Inside a robot's thigh, a belt pulley turns on the hip axis, and this part supports the pulley on the side where its drive is attached. Measured outward from the thigh's middle, the pulley's 35 × 47 × 7 mm bearing lies between 13 and 20 mm, and belt tension loads it with 700 N toward the knee. The thigh's flat side is at 14 mm. It is 58 mm wide and runs from 54 to 78 mm from the hip axis, with M3 threads at 60 and 72 mm on the centre line and 11 mm either side of it, and 3 mm dowels at 72 mm, 5.5 mm either side. The drive's stationary 56 mm boss faces this part at 22.7 mm, and the thigh swings past it by ±110°. The yearly need is 8.

The bearing reaches 6 mm beyond the thigh's side, while the drive leaves only 8.7 mm there. A plate thick enough to house the bearing everywhere would be needless weight, so I use a 4 mm plate with a local boss, milled from 7075-T6.

The boss is 53 mm across and ends 21.4 mm from the thigh's middle, 1.3 mm short of the stationary drive. It leaves a 3 mm wall round the bearing. The seat is 47.02 mm, so the outer ring slides: the inner ring is the tight one, and the bearing can settle along the axis with 0.1 mm of end play. A 44 mm opening passes the pulley's hub and leaves a 1.3 mm lip to keep the ring in.

Six 3.4 mm screw holes clamp the plate and two 3.02 mm dowel holes place it. The outline runs from a 60 mm round into the full 58 mm width of the thigh's end.

The part in OpenSCAD (millimetres):

```openscad
// Root cover. The hip axis is the z axis, with the knee toward +x. z = 0 is the thigh's middle and the drive's side is -z, so 14 mm outward is z = -14.

$fn = 180;
eps = 0.01;

CLEAR = 3.4;  // M3 screws
LEAD_IN = 0.3;
DOWEL_SLIP = 3.02;
B6807 = [35, 47, 7];
LIP = 44;
RING_SLIP = 0.02;  // one ring of each bearing is pressed lightly and the other slides, so that it keeps its play and no press goes through its balls
SLIP_SEAT = B6807[1] + RING_SLIP;
END_PLAY = 0.1;
TUBE_THICK = 28;
TUBE_X = 78;
SIDE_IN = TUBE_THICK / 2;
SIDE_OUT = 18;
SIDE_BOSS = 21.4;
HUB_BEARING_Z = 13;
ROOT_D = 60;

// The root end of the tube
HEAD = 24;
HALF = 29;
ROWS = [6, 18];
SCREWS = [-11, 0, 11];
DOWELS = [-5.5, 5.5];
CORNER = 1.5;


// A disc round the joint, with tangents to the head that reaches over the collar.
module outline() {
    r = ROOT_D / 2;
    shoulder = TUBE_X - HEAD;
    angle = atan2(HALF, shoulder) + acos(r / norm([shoulder, HALF]));
    touch = r * [cos(angle), sin(angle)];

    circle(r);
    polygon([
        touch, [shoulder, HALF], [TUBE_X - CORNER, HALF],
        [TUBE_X - CORNER, -HALF], [shoulder, -HALF], [touch[0], -touch[1]]
    ]);
    hull()
        for (side = [-1, 1])
            translate([TUBE_X - CORNER, side * (HALF - CORNER)])
                circle(CORNER);
}

// A plate round a joint that reaches over the collar at that end of the tube, with its screw and dowel holes.
module side_plate() {
    translate([0, 0, -SIDE_OUT])
        linear_extrude(SIDE_OUT - SIDE_IN)
            difference() {
                outline();
                for (x = ROWS, y = SCREWS)
                    translate([TUBE_X - x, y])
                        circle(d = CLEAR);
                for (y = DOWELS)
                    translate([TUBE_X - ROWS[0], y])
                        circle(d = DOWEL_SLIP);
            }
}

// The seat of a pulley's bearing, which slides into the plate, with its lip and lead-in.
module side_bearing() {
    seat = SLIP_SEAT / 2;
    floor_z = -(HUB_BEARING_Z + B6807[2] + END_PLAY);

    rotate_extrude()
        polygon([
            [0, -SIDE_BOSS - eps],
            [LIP / 2, -SIDE_BOSS - eps],
            [LIP / 2, floor_z],
            [seat, floor_z],
            [seat, -SIDE_IN - LEAD_IN],
            [seat + LEAD_IN + eps, -SIDE_IN + eps],
            [0, -SIDE_IN + eps]
        ]);
}


difference() {
    union() {
        side_plate();
        translate([0, 0, -SIDE_BOSS])
            cylinder(d = B6807[1] + 6, h = SIDE_BOSS - SIDE_OUT + eps);
    }
    side_bearing();
}
```
